- Lower plate of a six-arm drone's frame. Arms are clamped on top of it; legs, tank and pack hang from it.
- Datum: centre, x along one arm, arms every 60 degrees.
- Each arm: four M3 bolts from above at 104 and 152 mm out, 24 mm either side. At full thrust the outer pair pulls up with 2.2 kN and the inner clamp presses down with 2.1 kN. The bolts first pass an upper 3 mm plate, which lies on the clamps 46 mm above this one and shares the arms' bending.
- Leg sockets at (±112.4, ±71): three M4 screws each, on an 11 mm radius, the first straight outboard.
- Circuit board on four M3 standoffs at (±45, ±26).
- Lower shell: six screws at radius 88, on the arm lines; 9.4 mm posts pass at (0, ±150) and (±144, ±50). Its floor lies 4.8 mm below and hides the underside.
- Cable openings: 40 mm at (-12, 0), 24 mm at (-68, -42).
- Wet, corrosive mist. 250 a year.

Everything here is a hole pattern in a flat sheet, so I laser-cut it; 250 a year then need no tool.

No spanner reaches the underside once the shell is on. The 24 arm bolts and four standoffs therefore get clinched threads in 4.2 mm holes. Those need a sheet softer than the nut, which 6061-T6 is. Pressed in from below, the nuts are drawn tighter into the plate by the bolts' pull of about 1.1 kN each.

The sheet is 3 mm thick and weighs about 0.6 kg. Alone it couldn't bear the arms' bending: about 106 N m from each would stress it to some 650 MPa, and it yields at about 276. It relies on the upper plate, and on the clamps' grip between the two: without grip, half the bending would still stress it to some 325 MPa. The grip has to pass 106 N m / 49 mm = 2.2 kN an arm, but four M3 bolts at about 2 kN each and a friction of 0.2 give only 1.6 kN. Beyond that the clamps slide until the bolts bear on the sides of their holes, so the frame's strength is unproven. Before the first flight, hold the frame upside down by its leg sockets, hang 150 N from every arm at its motor, 810 mm out, and see that neither plate stays bent. Its twelve-sided outline has a straight edge 161 mm out under each arm, 9 mm past the outer bolts, with corners rounded to 6 mm. The shell's posts get 17 mm cut-outs, which break through the edge as notches. The leg screws have 4.5 mm holes and the shell screws 3.4 mm. There is one further 32 mm opening at x = 36.

The part in build123d (millimetres):

```python
"""Bottom plate."""

import math
from build123d import *

ARM_Z = 508
ARM_ANGLES = range(0, 360, 60)
CLEAR = {3: 3.4, 4: 4.5, 5: 5.5}
WELLS = [(0, -150), (0, 150), *[(x, y) for x in (-144, 144) for y in (-50, 50)]]
SHELL_SCREW_R = 88
GROMMETS, GROMMET_HOLES = [(-12, 0), (-68, -42)], (40, 24)  # the battery's plug passes the larger hole
FRAME_T = 3
CLAMP_H = 23
CLAMP_R = (104, 152)
CLAMP_BOLT_Y = 24
PLATE_R = 161
PLATE_UNDER = -CLAMP_H - FRAME_T
ROOT_BOLTS = [(r, y) for r in CLAMP_R for y in (-CLAMP_BOLT_Y, CLAMP_BOLT_Y)]
CLINCH_HOLE = 4.2  # self-clinching nuts and standoffs M3
BOARD_HOLES = [(x, y) for x in (-45, 45) for y in (-26, 26)]
SKID_X, SKID_Z, LEG_Y, SPLAY = 311, 14, 71, 23
LEG_SCREW_R = 11


def leg_x(z):
    return SKID_X - (z - SKID_Z) * math.tan(math.radians(SPLAY))


def polar(r, angle):
    return r * math.cos(math.radians(angle)), r * math.sin(math.radians(angle))


def ring_of(r, count, start=45):
    return [polar(r, start + 360 * k / count) for k in range(count)]


def round_the_arms(points):
    return [tuple(Vector(*p).rotate(Axis.Z, a))[:2] for a in ARM_ANGLES for p in points]


SIDES = [Rot(0, 0, a) for a in (0, 180)]
LEG_TOPS = [side * Pos(leg_x(ARM_Z + PLATE_UNDER), y, 0) for side in SIDES for y in (-LEG_Y, LEG_Y)]
LEG_SCREWS = [tuple((top * Pos(*p)).position)[:2] for top in LEG_TOPS for p in ring_of(LEG_SCREW_R, 3, 0)]
SHELL_SCREWS = round_the_arms([(SHELL_SCREW_R, 0)])

with BuildPart() as plate:
    with BuildSketch() as outline:
        Polygon(*round_the_arms([(PLATE_R, -31), (PLATE_R, 31)]), align=None)
        fillet(outline.vertices(), 6)
        with Locations(*WELLS):
            Circle(8.5, mode=Mode.SUBTRACT)
        for points, d in ((round_the_arms(ROOT_BOLTS) + BOARD_HOLES, CLINCH_HOLE), (LEG_SCREWS, CLEAR[4]), (SHELL_SCREWS, CLEAR[3]), *[([p], d) for p, d in zip(GROMMETS, GROMMET_HOLES)], ([(36, 0)], 32)):
            with Locations(*points):
                Circle(d / 2, mode=Mode.SUBTRACT)
    extrude(amount=FRAME_T)

result = plate.part
```
